- Gas crosses from an aluminium vacuum chamber's rim into its lid through bores of 4.6 mm. An O-ring, 7 mm inside and 2 mm thick, seals each crossing. It tends to stick to the lid and come out when the lid rises; this part must hold it back.
- Datum: the rim's face, on the bore's axis.
- The O-ring lies in a round recess, 12.5 mm across and 1.5 mm deep.
- Below that, a seat of 7.00 mm diameter goes down to 8 mm under the datum.
- The lid lands on the datum face and must not touch this part.
- Gas passes through the middle and must find no step.
- Reactive precursor vapours, vacuum, 120 °C.
- 80 a year.

A small tube with a flared head does the job: the tube grips the seat, and the head hooks the O-ring. I turn and part it from 316L bar, which stands the vapours, and electropolish it.

The bore is 4.6 mm, the same as the passage. The shank is 7.04 mm, a press fit of 0.04 mm in the seat. Aluminium grows faster than steel, but over 100 K that costs only 7 mm x 7.6e-6 x 100 = 0.005 mm of the grip. A chamfer 0.6 mm long at the foot guides it in.

The head widens to 7.8 mm, 0.4 mm beyond the free ring's inner edge all round, and the ring stretches to go over it. What holds the ring is the height of the head's edge. The ring's middle lies 0.5 mm under the rim; a head whose full width begins at 0.35 mm, only 0.15 mm higher, has the ring sitting round it, not under it, and hooks it by just 1 - √(1 - 0.15²) = 0.01 mm. So the cone runs right up to a crisp top edge of 7.8 mm, 0.10 mm under the rim. The edge lies 0.4 mm above the ring's middle and hooks it by 1 - √(1 - 0.4²) = 0.08 mm all round. Electropolishing takes off the edge's burr, which could nick the ring on its way over. The whole part is 7.90 mm long in a seat 8 mm deep, so its top is 8 - 7.90 = 0.10 mm below the rim, and the lid can't land on it.

The part in build123d (millimetres):

```python
"""Seal keeper. Pressed into the rim; its flared head hooks the O-ring's inner edge against the pull of the rising lid. z = 0 is its foot, 8 mm under the rim's face; z points up to the lid."""

from build123d import *

ZERO = Vector(0, 0, 0)
RIGHT, BACK, UP = Vector(1, 0, 0), Vector(0, 1, 0), Vector(0, 0, 1)


def at(point, way=UP, x=None):
    """The place of a piece whose z axis points that way."""
    x = x or (BACK if abs(way.X) > 0.999 else RIGHT - way * way.X)
    return Plane(point, x, way).location


GAS_BORE = 4.6
KEEPER_SEAT, KEEPER_FLARE, KEEPER_SUNK = (7, 8), 7.8, 0.1


def outline(corners, plane=Plane.XY):
    """A sketch through corners (x, y) or (x, y, radius)."""
    with BuildSketch(plane) as sketch:
        points = [tuple(corner)[:2] for corner in corners]
        turn = sum(a[0] * b[1] - a[1] * b[0] for a, b in zip(points, points[1:] + points[:1]))
        Polygon(*points[::1 if turn > 0 else -1], align=None)
        for x, y, r in [corner for corner in corners if len(corner) == 3]:
            fillet(sketch.vertices().sort_by_distance((x, y, 0))[0], r)
    return sketch.sketch


def turned(corners, point=ZERO, way=UP, mode=Mode.ADD):
    """Revolves corners (diameter, height) or (diameter, height, radius) about the axis through the point."""
    place = Plane(at(point, way))
    section = outline([(d / 2, *rest) for d, *rest in corners], Plane(point, place.x_dir, -place.y_dir))
    revolve(section, Axis(point, way), mode=mode)


d, top = KEEPER_SEAT[0] + 0.04, KEEPER_SEAT[1] - KEEPER_SUNK
with BuildPart() as keeper:
    # the cone ends in the top edge: any lower, the full width would hardly hook the ring
    turned([(GAS_BORE, 0), (d - 0.6, 0), (d, 0.6), (d, top - 0.6), (KEEPER_FLARE, top), (GAS_BORE, top)])

result = keeper.part
```
